On the flat top of a motor frame, a cover has to protect the joint between the power cable and three winding leads, and hold the cable against a tug. Take the cover's centre on the frame as the datum. The leads come up through a 12 mm hole at (2, 3.5). M3 threads lie at (-12, -8.5), (-12, 8.5) and (12, -8.5), for 14 mm pan-head screws. The 8 mm cable runs in from the left, its axis 4.8 mm up. A rubber seal under the rim works at 1.2 mm thickness, and its sleeve, 4.3 mm long from the left edge, needs a gap of 0.8 mm round the cable. The flat is 50 mm wide, and 15 mm of height is free. Live parts at 200 V lie inside, and the frame runs hot. Build 3,000 a year.

The seal wants a fixed squeeze and the cable wants a hard grip, so the cover treats them separately. Three feet, 5.2 mm across and 1.2 mm high, stand on the frame and set the gap for the rubber. Behind the sleeve, two ribs 1.2 mm wide reach 1.2 mm into the cable's sheath. How hard a tug they hold is to be tested.

The cover is 33 × 26 mm, with its top 11 mm above the frame. Walls and roof are 1.6 mm, but the roof thins to 1.4 mm over the tunnel, and the outer wall to 0.8 mm beside the screw recesses. The solid left side and one solid corner carry the screws and the cable's tunnel; these are thick for a moulding, and may show sink. The tunnel's 4.8 mm radius leaves the sleeve its 0.8 mm.

Flame-retardant, glass-filled PBT insulates and stands the heat. The tunnel is open toward the frame and its sides widen by 4°, so the core forms it without a slide. Screw heads sit 1.6 mm deep in 7 mm recesses.

CAD program (OpenSCAD, mm):

```openscad
// Lead cover.

$fn = 96;
eps = 0.01;

DRAFT_PLASTIC = 1;
SHUT_OFF = 4;
ROOT_R = 0.5;
EDGE_R = 0.4;
CLEAR_3 = 3.4;
COVER_W = 33;
COVER_L = 26;
COVER_H = 11;
COVER_R = 1;
COVER_WALL = 1.6;
COVER_BLOCK = 9.3;
COVER_SCREW_X = 12;
COVER_SCREW_Y = 8.5;
COVER_SINK_D = 7;
COVER_SINK = 1.6;
COVER_FOOT_D = 5.2;  // the screws clamp through three feet, which set the squeeze
SEAL_FITTED = 1.2;
SLEEVE_FITTED = 0.8;
GRIP_PLACES = [-11.2, -8.2];  // two hard ribs behind the sleeve bite into the sheath
GRIP_W = 1.2;
GRIP_BITE = 1.2;
POWER_D = 8;
CABLE_Z = SLEEVE_FITTED + POWER_D / 2;

CORNER_STEPS = 12;
EDGE_STEPS = 8;

COVER_HOLES = [[-COVER_SCREW_X, -COVER_SCREW_Y], [-COVER_SCREW_X, COVER_SCREW_Y], [COVER_SCREW_X, -COVER_SCREW_Y]];

BLOCK_X = COVER_W / 2 - COVER_BLOCK;
BLOCK_Y = COVER_L / 2 - COVER_BLOCK;

// Outlines run counterclockwise through square corners [x, y, radius].
COVER_OUTLINE = [
    [-COVER_W / 2, -COVER_L / 2, COVER_R],
    [COVER_W / 2, -COVER_L / 2, COVER_R],
    [COVER_W / 2, COVER_L / 2, COVER_R],
    [-COVER_W / 2, COVER_L / 2, COVER_R]
];
COVER_ROOM = [
    [-BLOCK_X, COVER_WALL - COVER_L / 2, 1],
    [BLOCK_X, COVER_WALL - COVER_L / 2, 1],
    [BLOCK_X, -BLOCK_Y, 2],
    [COVER_W / 2 - COVER_WALL, -BLOCK_Y, 1],
    [COVER_W / 2 - COVER_WALL, COVER_L / 2 - COVER_WALL, 1],
    [-BLOCK_X, COVER_L / 2 - COVER_WALL, 1]
];

function xy(c) = [c[0], c[1]];
function direction(a, b) = (xy(b) - xy(a)) / norm(xy(b) - xy(a));

// The outline moved inwards by inset, at height z.
function ring(corners, inset, z) = let (n = len(corners)) [
    for (i = [0 : n - 1])
        let (
            c = corners[i],
            u = direction(corners[(i + n - 1) % n], c),
            v = direction(c, corners[(i + 1) % n]),
            turn = u[0] * v[1] - u[1] * v[0],
            centre = xy(c) + (v - u) * c[2],
            r = c[2] - turn * inset
        )
        for (k = [0 : CORNER_STEPS])
            let (t = 90 * k / CORNER_STEPS, p = centre + r * (u * sin(t) - v * cos(t)))
            [p[0], p[1], z]
];

// A block that narrows upwards by the draft, with its top edge rounded; below lengthens it downwards.
module drafted(corners, height, edge_r, below = 0) {
    slope = tan(DRAFT_PLASTIC);
    arc_z = height - edge_r;
    arc_inset = arc_z * slope + edge_r / cos(DRAFT_PLASTIC);
    levels = concat(
        [[-below * slope, -below]],
        [for (k = [0 : EDGE_STEPS])
            let (t = DRAFT_PLASTIC + (90 - DRAFT_PLASTIC) * k / EDGE_STEPS)
            [arc_inset - edge_r * cos(t), arc_z + edge_r * sin(t)]]
    );
    n = len(corners) * (CORNER_STEPS + 1);
    last = (len(levels) - 1) * n;
    polyhedron(
        points = [for (l = levels) each ring(corners, l[0], l[1])],
        faces = concat(
            [[for (i = [0 : n - 1]) i]],
            [for (l = [0 : len(levels) - 2], i = [0 : n - 1])
                let (j = (i + 1) % n, low = l * n, high = low + n)
                each [[low + i, high + i, high + j], [low + i, high + j, low + j]]],
            [[for (i = [n - 1 : -1 : 0]) last + i]]
        ),
        convexity = 4
    );
}

// The section of the cable's tunnel, across x: round above the cable, with drafted sides down to the frame.
module arch(radius) {
    spread = CABLE_Z * tan(SHUT_OFF);
    translate([0, CABLE_Z]) circle(radius);
    polygon([[-radius, CABLE_Z], [-radius - spread, 0], [radius + spread, 0], [radius, CABLE_Z]]);
}

module grip() {
    crest = CABLE_Z + POWER_D / 2 - GRIP_BITE;
    root = COVER_H - COVER_WALL / 2;
    half = GRIP_W / 2;
    foot_half = half + (root - crest) * tan(SHUT_OFF);
    rotate([90, 0, 0])
        linear_extrude(POWER_D + 1, center = true)
            offset(r = 0.3) offset(delta = -0.3)
                polygon([[-half, crest], [half, crest], [foot_half, root], [-foot_half, root]]);
}

// A drafted screw hole with the sink for the screw's head.
module screw_hole() {
    floor_z = COVER_H - COVER_SINK;
    rotate_extrude()
        polygon([
            [0, -eps],
            [CLEAR_3 / 2 + 0.15, -eps],
            [CLEAR_3 / 2 + 0.15, 0],
            [CLEAR_3 / 2, floor_z],
            [COVER_SINK_D / 2, floor_z],
            [COVER_SINK_D / 2, COVER_H + eps],
            [0, COVER_H + eps]
        ]);
}

module cover() {
    difference() {
        union() {
            difference() {
                translate([0, 0, SEAL_FITTED])
                    drafted(COVER_OUTLINE, COVER_H - SEAL_FITTED, EDGE_R);
                translate([0, 0, SEAL_FITTED])
                    drafted(COVER_ROOM, COVER_H - SEAL_FITTED - COVER_WALL, ROOT_R, below = eps);
                // squeezes the seal's sleeve round the cable
                translate([-COVER_W / 2 - eps, 0, 0])
                    rotate([90, 0, 90])
                        linear_extrude(COVER_BLOCK + 1 + eps)
                            arch(CABLE_Z);
            }
            for (x = GRIP_PLACES)
                translate([x, 0, 0]) grip();
            for (p = COVER_HOLES)
                translate(p) cylinder(d = COVER_FOOT_D, h = SEAL_FITTED + eps);
        }
        for (p = COVER_HOLES)
            translate(p) screw_hole();
    }
}

cover();
```
